Bare solder joints on top of a small aluminium post need a cover against grit, oil mist and stray tools. The post sits on the outside of a press unit and carries the wires of its force sensor.

The datum is the post's flat top, and lengths run from its rear end. The top is 22 mm wide and 27.5 mm long, and ends at a wall 9 mm high. Two sunk M3 screw heads lie at 4.5 mm and should be covered too. A wire bush with a 5.8 mm collar comes up at 12 mm. A terminal strip, 5 mm long, 8 mm wide and 1 mm high, is centred at 18 mm. From there a 5.5 mm cable leaves through the wall, its middle 4.2 mm up. It passes the wall in a rubber sleeve, whose bead lies against the wall's inner face, round the cable: 7.7 mm across and 1.5 mm long. Two M2.5 threads, 16 mm apart, are ready at 19.5 mm.

The cover comes off for service without disturbing the cable. It carries no load. We need 300 a year.

The joints are bare and close together, so the cover should insulate. I chose acetal, which also stands oil. At 300 a year a mould wouldn't pay, so it is milled: hollowed from below, then faced, rounded and stepped.

The main part is 9 mm high, level with the post's wall. Its room is 10 mm wide, 1 mm clear on each side of the terminal strip, and 7.5 mm high, over a cable that reaches 6.95 mm. That leaves a roof of 1.5 mm. The room is open toward the wall, which closes it, so the cover lifts straight off past the cable. The sleeve's bead, though, reaches 8.05 mm, and would foul that roof by 0.55 mm. So the last 2 mm of the room before the wall are 8.3 mm high, which clears the bead by 0.25 mm and leaves 0.7 mm of roof there.

The sides are 6 mm thick because the M2.5 screws go down through them, in 2.9 mm holes. At the rear, the cover steps down to an apron 2 mm thick and 7.5 mm long, enough to hide the two M3 heads. The upper long edges are rounded to 1.5 mm.

CAD program (CadQuery, mm):

```python
"""Outlet cap. Covers the force sensor's terminals, and with its apron the post's M3 screws.

Z = 0 is the post's flat top. X = 0 lies 0.5 mm behind the post's rear end, so each X is 0.5 more than the length from that end.
"""

import cadquery as cq

CLEAR = {2: 2.4, 2.5: 2.9, 3: 3.4, 4: 4.5, 5: 5.5, 6: 6.6, 8: 9}
POST_X, OUTLET_X, END_WALL_X, OUTLET_END_X, OUTLET_W = 0.5, 8, 28, 31, 22
OUTLET_R = 1.5
APRON_T = 2
POST_H, OUTLET_H = 57, 66
OUTLET_ROOM_W, OUTLET_ROOM_R, OUTLET_WALL = 10, 2.5, 1.5
BEAD_ROOM_L, BEAD_WALL = 2, 0.7  # the room is higher before the post's wall, over the sleeve's bead
OUTLET_SCREW_X, OUTLET_SCREW_PITCH = 20, 16


def outlet_screws():
    return [(OUTLET_SCREW_X, s * OUTLET_SCREW_PITCH / 2) for s in (-1, 1)]


def outlet_room(depth, start=OUTLET_X + OUTLET_WALL):
    return (
        cq.Workplane("XY", origin=(start, 0, 0))
        .box(OUTLET_END_X - OUTLET_X, OUTLET_ROOM_W, depth, centered=(False, True, False))
        .edges("|Z")
        .fillet(OUTLET_ROOM_R)
    )


height = OUTLET_H - POST_H
above_apron = cq.Workplane("XY", origin=(0, 0, APRON_T)).box(
    OUTLET_X, OUTLET_W, height, centered=(False, True, False)
)

cap = (
    cq.Workplane("XY", origin=(POST_X, 0, 0))
    .box(END_WALL_X - POST_X, OUTLET_W, height, centered=(False, True, False))
    .edges("|X and >Z")
    .fillet(OUTLET_R)
    .cut(above_apron)
    .cut(outlet_room(height - OUTLET_WALL))
    .cut(outlet_room(height - BEAD_WALL, END_WALL_X - BEAD_ROOM_L))
    .copyWorkplane(cq.Workplane("XY", origin=(0, 0, height)))
    .pushPoints(outlet_screws())
    .hole(CLEAR[2.5])
)

result = cap
```
